Needed: the driven belt wheel on the hollow input shaft of a robot's base reducer, 400 a year. The shaft ends in a face 54 mm across with a 36 mm bore and six M4 threads, 6.6 mm deep, on a 45 mm circle. A cable tube 34 mm across passes through the shaft and on through the wheel without touching. The belt has a round-tooth 3 mm pitch, is 15 mm wide and runs with its middle 9.5 mm from the shaft's end face; the wheel must have 60 teeth. The motor's pulley guards the belt edge away from the reducer, so only the edge beside the reducer is still free to wander. Peak torque is 9.5 N m, at up to 3800 rpm.

The wheel must run true on a hollow shaft and leave the cable tube free. I turn it from 6061-T6 and mill the 60 teeth, which keeps the rotating mass low.

A recess 54 mm across and 2 mm deep fits over the shaft's end and centres the wheel from outside, so the bore can stay at the full 36 mm. That leaves 1 mm all round the tube. Six M4 screws pass through the 17 mm body. Even at 4 kN each and 0.12 friction they hold 6 × 4000 × 0.12 × 0.0225 = 65 N m against 9.5, so no key is needed.

The toothed face is 16 mm wide, 1 mm more than the belt. There is one rim, 60 mm across, on the reducer's side. The other side stays open, so the belt slips on from the end.

The part in CadQuery (millimetres):

```python
"""J1 wheel."""

import math
import cadquery as cq

CLEAR = {2.5: 2.9, 3: 3.4, 4: 4.5, 5: 5.5, 6: 6.6, 8: 9, 10: 11}
STUB_BORE, STUB_D, STUB_LENGTH = 36, 54, 7
SCREW_PCD, SCREW_M, SCREW_COUNT = 45, 4, 6
GEAR_LENGTH, GEAR_FLANGE = 57.5, 25
SPIGOT = 2
BELT_PITCH = 3
BELT_LAND = 0.38
TOOTH_DEPTH = 1.2
BELT_DRIVEN, BELT_WIDTH = 60, 15
BELT_PLANE, BELT_PLAY = 19.5, 1  # from the motor's flange, and between the rims
PULLEY_RIM, PULLEY_LIP, PULLEY_GROOVE = 1, 1.7, 2
STAGGER = 0.5  # lets the rims of a close pair pass each other's teeth
DECK_Z = 213.5
J1_MOTOR_Z = 145

J1_OUTPUT = DECK_Z + GEAR_FLANGE


def rim_out(width):
    """From the motor's flange to the wheel's z = 0, before STAGGER is added."""
    return BELT_PLANE + (width + BELT_PLAY) / 2 + PULLEY_RIM


def tip_r(teeth):
    return round(teeth * BELT_PITCH / (2 * math.pi) - BELT_LAND, 2)


def wheel_section(teeth, face, reach):
    """A hollow wheel is centred round its shaft's end, whose face is z = 0 here, with z away from the reducer."""
    tip, high = tip_r(teeth), PULLEY_RIM + face
    rim, end, chamfer = tip + PULLEY_LIP, -reach - SPIGOT, 0.3
    return [
        (STUB_BORE / 2, -reach),
        (STUB_D / 2, -reach),
        (STUB_D / 2, end + chamfer),
        (STUB_D / 2 + chamfer, end),
        (rim - chamfer, end),
        (rim, end + chamfer),
        (rim, PULLEY_RIM),
        (tip, PULLEY_RIM),
        (tip, high),
        (STUB_BORE / 2 + chamfer, high),
        (STUB_BORE / 2, high - chamfer),
    ]


teeth = BELT_DRIVEN
face = BELT_WIDTH + BELT_PLAY
reach = J1_OUTPUT - GEAR_LENGTH - STUB_LENGTH - J1_MOTOR_Z - rim_out(BELT_WIDTH) - STAGGER
floor = tip_r(teeth) - TOOTH_DEPTH + PULLEY_GROOVE / 2

body = cq.Workplane("XZ").polyline(wheel_section(teeth, face, reach)).close().revolve(360, (0, 0), (0, 1))

grooves = (
    cq.Workplane("XY", origin=(0, 0, PULLEY_RIM))
    .polarArray(floor + 3 / 2, 0, 360, teeth)
    .slot2D(3 + PULLEY_GROOVE, PULLEY_GROOVE)
    .extrude(face)
)

holes = (
    cq.Workplane("XY", origin=(0, 0, -reach))
    .polarArray(SCREW_PCD / 2, 0, 360, SCREW_COUNT)
    .circle(CLEAR[SCREW_M] / 2)
    .extrude(PULLEY_RIM + face + reach)
)

result = body.cut(grooves).cut(holes)
```
